On the middle finger of an air-driven rehabilitation glove, this part joins two bellows in line and passes air between them. Take the middle of its underside, on 1.5 mm stretch fabric, as datum, with x along the finger and z up: the necks end at x = ±7.25, z = 13 mm, have a 0.7 mm wall and an 8.0 mm bore that runs straight for 1.8 mm and then flares, and a 0.8 mm wide ring closes each end down to 9.2 mm outside. With the finger straight, the part must stop against its neighbours at x = ±19.25 mm on that axis under 9 N of vacuum pull, and air must still reach the folds; at 160 kPa each bellows pushes with 21 N, and in a fist they lift the part with up to 24 N. We need 40,000 a year, proof against sweat.

I need two sealed joints, two stops and a hold on soft cloth, so I mould it all as one piece in PA6, with the air way inside. Core pins from both ends form a bore of 2.4 mm in the middle that widens outward.

Each spigot is 8.1 mm across, with an 8.6 mm bead 2.8 mm from the face, where the neck already flares. The ring leaves 0.3 mm over the bead, too little for the wall to pass. Beyond it a slim nose runs on to the stop point. Two touching noses would shut off the folds, so a 1.8 mm cross hole feeds them.

The pipe between the eyes narrows to 6.2 mm. With the finger straight, 21 N on its 26 mm² is under 1 MPa. The foot is 17.5 by 12 mm, and four 1.2 mm holes let it be sewn on. They share the 24 N of lift at 6 N each. Its faces slope by 1 degree from the centre line, so the mould halves pull away sideways.

CAD program (FreeCAD, mm):

```python
"""Long seat."""

import math
import FreeCAD as App
import Part
from FreeCAD import Vector

AXIS_H = 13  # bellows axis above the orange fabric
SPAN = 24  # a bellows from seat to seat, with its joint straight
SPIGOT_D, BEAD_AT, BEAD_D, BEAD_L, BEAD_CONE = 8.1, 2.8, 8.6, 0.4, 2.2  # the bead locks behind the neck
NOSE_D, NOSE_TIP_D, NOSE_R, NOSE_PORT, NOSE_PORT_AT, AIR_BORE = 5.6, 4.8, 0.7, 1.8, 6.6, 2.4
SEAT_L = 14.5  # between the faces that the necks bear on
FOOT_W, FOOT_T, FOOT_CORNER, FOOT_PAST, LEG_W, LEG_T, EYE_D = 12, 1.8, 1.2, 1.5, 6, 1.2, 9.2
LINK_D, WAIST_D = 7.2, 6.2  # the pipe between two eyes
STITCH_D, STITCH_Y = 1.2, 4.6  # the feet are sewn on through these holes, like buttons
DRAFT = 1
SLOPE = math.tan(math.radians(DRAFT))

X, Y, Z = Vector(1, 0, 0), Vector(0, 1, 0), Vector(0, 0, 1)


def stitch_holes():
    """Each lies open to the needle from above in the finished chain."""
    free = SEAT_L / 2 - LEG_T - STITCH_D
    return [(x, side * STITCH_Y) for x in (-free, free) for side in (-1, 1)]


def stitch_pins(reach):
    return [Part.makeCylinder(STITCH_D / 2, reach, Vector(x, y, 1.5 * FOOT_T - reach)) for x, y in stitch_holes()]


def rounded_corner(before, corner, after, radius):
    """The arc that rounds a corner between two straight lines."""
    a = (before - corner).normalize()
    b = (after - corner).normalize()
    half_angle = a.getAngle(b) / 2
    reach = radius / math.tan(half_angle)
    middle = (a + b).normalize() * (radius / math.sin(half_angle) - radius)
    return Part.Arc(corner + a * reach, corner + middle, corner + b * reach).toShape()


def spigot():
    """Along x from a seat's eye: the neck's seat, the bead and the nose."""
    points = [Vector(x, y, 0) for x, y in (
        (0, 0),
        (SPAN / 2, 0),
        (SPAN / 2, NOSE_TIP_D / 2),
        (BEAD_AT + BEAD_L + BEAD_CONE, NOSE_D / 2),
        (BEAD_AT + BEAD_L, BEAD_D / 2),
        (BEAD_AT, BEAD_D / 2),
        (BEAD_AT, SPIGOT_D / 2),
        (0, SPIGOT_D / 2),
    )]
    tip, neck, bead = [rounded_corner(points[i - 1], points[i], points[i + 1], NOSE_R) for i in (2, 3, 4)]

    def start(arc):
        return arc.valueAt(arc.FirstParameter)

    def end(arc):
        return arc.valueAt(arc.LastParameter)

    edges = [
        Part.makeLine(points[0], points[1]),
        Part.makeLine(points[1], start(tip)),
        tip,
        Part.makeLine(end(tip), start(neck)),
        neck,
        Part.makeLine(end(neck), start(bead)),
        bead,
        Part.makeLine(end(bead), points[5]),
        Part.makeLine(points[5], points[6]),
        Part.makeLine(points[6], points[7]),
        Part.makeLine(points[7], points[0]),
    ]
    body = Part.Face(Part.Wire(edges)).revolve(Vector(0, 0, 0), X, 360)
    port = Part.makeCylinder(NOSE_PORT / 2, BEAD_D, Vector(NOSE_PORT_AT, -BEAD_D / 2, 0), Y)
    return body.cut(port)


def upright():
    """An eye on its leg, behind the face that the front neck bears on."""
    x, half = SEAT_L / 2 - LEG_T, LEG_W / 2
    shoulder = AXIS_H - math.sqrt((EYE_D / 2) ** 2 - half ** 2)
    leg = Part.makePolygon([
        Vector(x, -half, shoulder),
        Vector(x, -half, FOOT_T / 2),
        Vector(x, half, FOOT_T / 2),
        Vector(x, half, shoulder),
    ])
    eye = Part.Arc(Vector(x, half, shoulder), Vector(x, 0, AXIS_H + EYE_D / 2), Vector(x, -half, shoulder)).toShape()
    return Part.Face(Part.Wire(leg.Edges + [eye])).extrude(X * LEG_T)


def foot():
    end = SEAT_L / 2 + FOOT_PAST
    half, edge = FOOT_W / 2, FOOT_W / 2 * SLOPE
    profile = [(0, 0), (half, edge), (half, FOOT_T - edge), (0, FOOT_T), (-half, FOOT_T - edge), (-half, edge), (0, 0)]
    outline = Part.makePolygon([Vector(-end, y, z) for y, z in profile])
    body = Part.Face(outline).extrude(X * (2 * end))
    upright_edges = [e for e in body.Edges if e.BoundBox.ZLength > FOOT_T / 2]
    return body.makeChamfer(FOOT_CORNER, upright_edges)


def link():
    reach = SEAT_L / 2 - LEG_T / 2
    waist = Part.Arc(
        Vector(reach, LINK_D / 2, AXIS_H),
        Vector(0, WAIST_D / 2, AXIS_H),
        Vector(-reach, LINK_D / 2, AXIS_H),
    ).toShape()
    sides = Part.makePolygon([
        Vector(-reach, LINK_D / 2, AXIS_H),
        Vector(-reach, 0, AXIS_H),
        Vector(reach, 0, AXIS_H),
        Vector(reach, LINK_D / 2, AXIS_H),
    ])
    return Part.Face(Part.Wire(sides.Edges + [waist])).revolve(Vector(0, 0, AXIS_H), X, 360)


def seat_outside():
    parts = [link()]
    front_spigot = spigot().translated(Vector(SEAT_L / 2, 0, AXIS_H))
    for turn in (180, 0):
        parts.append(upright().rotated(Vector(0, 0, 0), Z, turn))
        parts.append(front_spigot.rotated(Vector(0, 0, 0), Z, turn))
    return foot().multiFuse(parts).removeSplitter()


def pin(start, along, length, d):
    """A core pin with half the draft: d across at its start, and wider along its way."""
    return Part.makeCone(d / 2, d / 2 + length * SLOPE / 2, length, start, along)


def seat_pins(reach):
    """The air way, as the pins that form it: first the one from the front."""
    return [pin(Vector(0, 0, AXIS_H), Vector(side, 0, 0), reach, AIR_BORE) for side in (1, -1)]


moulding = seat_outside()
for core in seat_pins(SPAN) + stitch_pins(2 * FOOT_T):
    moulding = moulding.cut(core)

result = moulding
Part.show(result)
```
